Design the magnetic core of the rotor for a four-pole, 50 Hz, 4 kW motor. It runs inside a stator of 98 mm bore, 148 mm long, with 36 slots, and I want 0.3 to 0.4 mm of air all round.

It sits on a 36 mm shaft seat with a raised knurl, against a 38 mm collar. The cage is made of separate aluminium bars driven in from one end; they will be drawn to suit your slots. Give them at least 1,650 mm² in total. The rings that join them locate on the bars' inner edges at 59 mm diameter and reach out to 96 mm. Torque is 26 Nm running and about 60 Nm at the peak. The slots mustn't make the motor growl or stick at standstill.

The field in the rotor alternates, so the core is a stack of 0.5 mm electrical steel, stamped and interlocked in the die. The 98 mm disc from inside the stator's own stamping is just large enough. Ground down to 97.3 mm, it leaves a 0.35 mm gap.

I use 28 slots against the stator's 36, so the teeth never all line up at once, and skew them 10 degrees, one stator slot, over the length. The teeth are 5 mm wide and parallel, which makes each slot a wedge from 1.6 mm wide at the inner end to 5.6 near the rim. At about 68 mm² each, the slots hold some 1,850 mm² of bar.

The slots are closed by bridges of 0.45 mm. That is too thin to stamp in 0.5 mm sheet, but the grinding stock makes them 0.8 mm at that stage.

The part in FreeCAD (millimetres):

```python
"""Rotor core."""

from math import cos, pi, tan
import FreeCAD as App
import Part
from FreeCAD import Vector

CORE_BORE = 98
CORE_L = 148
AIR_GAP = 0.35
STATOR_SLOTS = 36
STATOR_TOOTH = 4.3
ROTOR_SLOTS, ROTOR_TOOTH, BAR_START, BAR_EAVE, BAR_CREST, BRIDGE, BAR_OUT, BAR_PLAY = 28, 5, 29.5, 47, 2.4, 0.45, 3, 0.04
ROTOR_D, ROTOR_BORE, BAR_L, SKEW = CORE_BORE - 2 * AIR_GAP, 36, CORE_L + 2 * BAR_OUT, 360 / STATOR_SLOTS

ORIGIN, AXIS = Vector(0, 0, 0), Vector(1, 0, 0)


def slot_flank(at, count=STATOR_SLOTS, tooth=STATOR_TOOTH):
    """Half the width of a slot between parallel teeth."""
    return at * tan(pi / count) - tooth / 2 / cos(pi / count)


def both_flanks(half):
    return [(u, -v) for u, v in half] + half[::-1]


def bar_section(play=BAR_PLAY):
    """Without play it is the rotor's slot."""
    flank = [(u, slot_flank(u, ROTOR_SLOTS, ROTOR_TOOTH + 2 * play)) for u in (BAR_START, BAR_EAVE - play)]
    return both_flanks(flank + [(ROTOR_D / 2 - BRIDGE - play, BAR_CREST / 2)])


def make_rotor_bar(play=BAR_PLAY):  # skewed by one stator slot; its spring-back wedges it in the core
    twist = SKEW * BAR_L / CORE_L
    start = Vector(-BAR_L / 2, 0, 0)
    points = [Vector(-BAR_L / 2, u, v) for u, v in bar_section(play)]
    end = Part.makePolygon(points + points[:1])
    end.rotate(ORIGIN, AXIS, -twist / 2)

    spine = Part.Wire([Part.makeLine(start, Vector(BAR_L / 2, 0, 0))])
    helix = Part.makeHelix(360 / twist * BAR_L, BAR_L, ROTOR_D / 2)
    helix.Placement = App.Placement(start, App.Rotation(Vector(0, 0, 1), AXIS))

    sweep = Part.BRepOffsetAPI.MakePipeShell(spine)
    sweep.setAuxiliarySpine(helix, True, 0)
    sweep.add(end)
    sweep.build()
    sweep.makeSolid()
    return sweep.shape()


def ring(bore, d, length, base, direction):
    outside = Part.makeCylinder(d / 2, length, base, direction)
    return outside.cut(Part.makeCylinder(bore / 2, length, base, direction))


stock = 0

bar = make_rotor_bar(play=0)
core = ring(ROTOR_BORE, ROTOR_D + 2 * stock, CORE_L, Vector(-CORE_L / 2, 0, 0), AXIS)
result = core.cut([bar.rotated(ORIGIN, AXIS, 360 * k / ROTOR_SLOTS) for k in range(ROTOR_SLOTS)])

Part.show(result)
```
